- Two adjoining walls of a connector box that hangs under a machine's deck. A separate plate closes the third side, a lid and a floor the ends; the fourth side stays open for wiring.
- Room: 250 x 250 mm in plan, 520 mm high.
- First wall: two heavy-duty sockets side by side, each 43 x 113 mm, cut-out 35 x 86 mm, M4 screws at ±16 and ±51.5 mm. Behind each is a cable housing 80 mm deep.
- Second wall: a way out for about 18 cables, through a grommet for a 100 mm hole, and an earth bar with M4 screws 154 mm apart.
- One box hangs upright, the other upside down.
- 24 a year.

Both walls come from one sheet with a single bend: 2 mm DC01, 190 x 190 mm in plan and 494 mm high. A third wall on the same sheet would make a U so deep that it strikes the press brake's ram, so that side is a plate welded in.

The sockets sit at mid height, 40 mm to each side of the wall's middle, which leaves 37 mm between their flanges. Being at mid height, they fit either way up, and one part serves both boxes.

The 100 mm cable hole is in the other wall, set 30 mm toward the open side and away from the socket housings. The earth bar's screws go into clinch nuts, as 2 mm sheet is too thin to tap. The box is powder coated after welding.

The part in CadQuery (millimetres):

```python
"""Box."""

import cadquery as cq

SIDES = (-1, 1)
SHEET, BEND_R = 2, 2  # thickness, and radius inside the bend
EDGE_BREAK = 0.3  # cut edges that a hand meets are broken; small round holes stay sharp
CLINCH_HOLE = 5.4
M4_CLEAR = 4.5  # ISO 273 medium
BOX = 190
BOX_H = 494
BOX_CABLE_D = 100
SOCKET_X = 40
SOCKET_CUT = (35, 86)
SOCKET_HOLES = (16, 51.5)
BOX_CABLE_Y, BOX_BAR_WAYS, BOX_BAR_Z = -30, 14, 90
BAR_PITCH = 10
BAR_END = 13
BAR_SCREW_IN = 6


def square(x, y, half_x, half_y):
    return [(x + s * half_x, y + t * half_y) for s in SIDES for t in SIDES]


def bar_holes(ways):
    return [s * (ways * BAR_PITCH / 2 + BAR_END - BAR_SCREW_IN) for s in SIDES]


def is_cut_edge(edge):
    """True for the rims of the sheet, not for edges across its thickness or along the bend."""
    center = edge.Center()
    along_bend = edge.Length() > BOX_H - 1 and center.x > 0 and center.y > 0
    return edge.Length() > 1.5 * SHEET and not along_bend


def make_box():
    outer = BOX / 2
    inner = outer - SHEET
    bend = inner - BEND_R  # where the bend starts

    rear = cq.Workplane("YZ", origin=(outer, 0, 0))
    left = cq.Workplane("XZ", origin=(0, outer, 0))

    # the bent sheet
    box = (
        cq.Workplane("XY")
        .moveTo(-outer, outer)
        .lineTo(bend, outer)
        .tangentArcPoint((outer, bend), relative=False)
        .lineTo(outer, -outer)
        .lineTo(inner, -outer)
        .lineTo(inner, bend)
        .tangentArcPoint((bend, inner), relative=False)
        .lineTo(-outer, inner)
        .close()
        .extrude(BOX_H / 2, both=True)
    )

    # openings for the cable and the sockets
    box = box.cut(rear.center(BOX_CABLE_Y, 0).circle(BOX_CABLE_D / 2).extrude(-SHEET))
    box = box.cut(
        left.pushPoints([(s * SOCKET_X, 0) for s in SIDES]).rect(*SOCKET_CUT).extrude(SHEET)
    )
    box = box.edges().filter(is_cut_edge).chamfer(EDGE_BREAK)

    # screw holes
    bar_points = [(y - SHEET, BOX_BAR_Z) for y in bar_holes(BOX_BAR_WAYS)]
    box = box.cut(rear.pushPoints(bar_points).circle(CLINCH_HOLE / 2).extrude(-SHEET))
    socket_points = [p for s in SIDES for p in square(s * SOCKET_X, 0, *SOCKET_HOLES)]
    return box.cut(left.pushPoints(socket_points).circle(M4_CLEAR / 2).extrude(SHEET))


result = make_box()
```
